At the front of a robot's hull, a removable piece must finish the nose and hold down the front edge of a sheet-steel cover. Take the deck's plane and the nose's front face as datums. The cover's flange is 1.5 mm thick, with its top in the deck's plane, and its M5 screws lie 16 mm behind the face, at -175, -95, 114 and 175 mm from centre, where plus is the robot's left. The hull's front wall stands 1.9 mm behind the face, reaches from 5.3 to 48 mm below the deck, and offers two M6 threads, 139 mm either side of centre and 23 mm below the deck. In its middle it has a round notch for the barrel, 112 mm wide at the deck's level and 25 mm deep from there. The hull is 464 mm wide. A water barrel 76 mm in diameter dips over the middle of the nose until its underside is 16 mm below the deck. It only carries the cover, outdoors and wet. We need 60 a year.

An angle does both jobs: its front leg screws to the hull and its top leg lies under the cover's flange. I fold it from 1.9 mm DC01, 463 mm long, with a 27 mm top leg that leaves room for clinch nuts behind the bend. The cover screws go into these nuts, in 6.4 mm holes; there is a fifth such hole beside the one at 114 mm. The M6 holes are 6.6 mm.

The barrel decides the middle. A round notch 112 mm wide matches the wall's and goes 25 mm below the deck, which leaves 9 mm under the barrel at its lowest. The top leg is cut away over the same 112 mm, so only the front leg joins the two halves. That is enough for a piece that carries nothing but the cover's edge. It is laser-cut flat, folded once and powder-coated.

The part in CadQuery (millimetres):

```python
"""Nose strip, drawn in its place on the robot: x forward, y to the left, z up from the ground.
The deck is 244.5 up at x = 0 and rises 9.7 degrees forward; the nose's front face is square to it, 299 along."""

from math import cos, radians, sin
import cadquery as cq

THIN = 1.52
HULL_T = 1.9
CLEAR = {3: 3.4, 4: 4.5, 5: 5.5, 6: 6.6, 8: 9, 10: 11}
CLINCH = {5: (6.4, 8.7, 2), 6: (8.7, 11, 4)}  # shank, body, height
HULL_Y = 232
DECK_Z, DECK_ANGLE = 244.5, 9.7
DECK = cq.Plane(
    origin=(0, 0, DECK_Z),
    xDir=(cos(radians(DECK_ANGLE)), 0, sin(radians(DECK_ANGLE))),
    normal=(-sin(radians(DECK_ANGLE)), 0, cos(radians(DECK_ANGLE))),
)
NOSE_U = 299
NOSE_H = 48
LIP_W = 27
NOTCH_W, NOTCH_DEEP, NOSE_SCREW_Y, NOSE_SCREW_W = 112, 25, 139, -23
FRONT_SCREW_U = 283
COVER_SCREWS = [(FRONT_SCREW_U, y) for y in (-175, -95, 114, 175)]
SPARE_NUT = (FRONT_SCREW_U + 2, 96)

LIP_TOP = -THIN
NOSE_TOP = LIP_TOP - 2 * HULL_T
NOSE = cq.Plane(origin=DECK.toWorldCoords((NOSE_U, 0, 0)), xDir=(0, 1, 0), normal=DECK.xDir)
NOTCH_R = (NOTCH_W**2 / 4 + NOTCH_DEEP**2) / (2 * NOTCH_DEEP)
NOSE_SCREWS = [(s * NOSE_SCREW_Y, NOSE_SCREW_W) for s in (-1, 1)]

# The folded section, along and square to the deck, bent to an inside radius of HULL_T
strip = (
    cq.Workplane(cq.Plane(origin=DECK.origin, xDir=DECK.xDir, normal=(0, -1, 0)))
    .moveTo(NOSE_U, -NOSE_H)
    .lineTo(NOSE_U, NOSE_TOP)
    .tangentArcPoint((NOSE_U - 2 * HULL_T, LIP_TOP), relative=False)
    .lineTo(NOSE_U - LIP_W, LIP_TOP)
    .lineTo(NOSE_U - LIP_W, LIP_TOP - HULL_T)
    .lineTo(NOSE_U - 2 * HULL_T, LIP_TOP - HULL_T)
    .tangentArcPoint((NOSE_U - HULL_T, NOSE_TOP), relative=False)
    .lineTo(NOSE_U - HULL_T, -NOSE_H)
    .close()
    .extrude(HULL_Y - 0.5, both=True)
)

# Notch in the front face, and the gap in the lip above it
notch = cq.Workplane(NOSE).center(0, NOTCH_R - NOTCH_DEEP).circle(NOTCH_R).extrude(-HULL_T)
lip_gap = cq.Workplane(NOSE).rect(NOTCH_W, 2 * (HULL_T - NOSE_TOP)).extrude(-LIP_W)

# Screw holes in the front face, clinch nut holes in the lip
nose_holes = cq.Workplane(NOSE).pushPoints(NOSE_SCREWS).circle(CLEAR[6] / 2).extrude(-HULL_T)
lip_holes = (
    cq.Workplane(DECK)
    .workplane(offset=LIP_TOP)
    .pushPoints(COVER_SCREWS + [SPARE_NUT])
    .circle(CLINCH[5][0] / 2)
    .extrude(-HULL_T)
)

result = strip.cut(notch).cut(lip_gap).cut(nose_holes).cut(lip_holes)
```
